A lifting robot's chassis has four cross walls, which tie its inner bay walls to its side frames. Heights are from the top of the base plate, and widths from the robot's centre plane.

- Bay wall: outer face at 205.35 mm. Side frame: inner face at 422.2 mm.
- At the front pair, a castor deck is welded on top, with its underside at 103 mm. A front castor is bolted under that deck and pushes it up with as much as 6.9 kN, which the walls round it share.
- At the rear pair, a rocker arm passes through the wall between 334 and 349.9 mm. It reaches far above the wall, and its lower edge comes no lower than 35 mm, swing included.
- The arm needs at least 5 mm free on each side.
- Dry indoor use; 800 a year.

The wall has to fill a gap of 216.85 × 103 mm, hold a deck down at the front and let an arm through at the rear. I draw one flat blank for all four places. It is laser-cut from 6.35 mm S235, and turning it over makes the other hand.

It is 216.65 mm long, which leaves 0.1 mm at each end for fitting before it is welded.

The arm needs a slot that is open at the top. I make it 29.9 mm wide, which gives 7 mm on each side, and take it down to 26 mm above the base plate, 9 mm under the arm's lowest point. The strip that stays below the slot keeps the blank in one piece. The front pair doesn't need the slot, but there the deck pulls upwards, and the weld on top and the full-height parts on either side take that pull. The slot's inner corners have a 6 mm radius. A 44 mm hole sits between the slot and the bay wall.

The model, in OpenSCAD:

```openscad
// Gusset, drawn flat: x from the robot's centre plane, y up from the floor. The base plate's top is at y = 32.

$fn = 96;

T_PANEL = 3.04;
T_FRAME = 4.76;
T_WALL = 6.35;
T_ARM = 15.88;
WELD_GAP = 0.1;
BODY_W = 860;
SIDE_X = BODY_W / 2;
BASE_TOP = 32;
FRAME_X = SIDE_X - T_PANEL - T_FRAME;  // inner face of the side frames
WALL_TOP = 135;
BAY_X = 199;
ARM_X = 334;
ARM_LOW = 68;

start = BAY_X + T_WALL + WELD_GAP;
end = FRAME_X - WELD_GAP;

module holes(points, diameter) {
    for (p = points)
        translate(p) circle(d = diameter);
}

module window(centre, width, height, radius) {
    translate(centre)
        offset(r = radius)
            square([width - 2 * radius, height - 2 * radius], center = true);
}

module gusset() {
    linear_extrude(height = T_WALL)
        difference() {
            translate([start, BASE_TOP])
                square([end - start, WALL_TOP - BASE_TOP]);
            window([ARM_X + T_ARM / 2, WALL_TOP], T_ARM + 14, 2 * (WALL_TOP - ARM_LOW + 10), 6);  // the rocker swings here
            holes([[start + 45, (BASE_TOP + WALL_TOP) / 2]], 44);
        }
}

gusset();
```
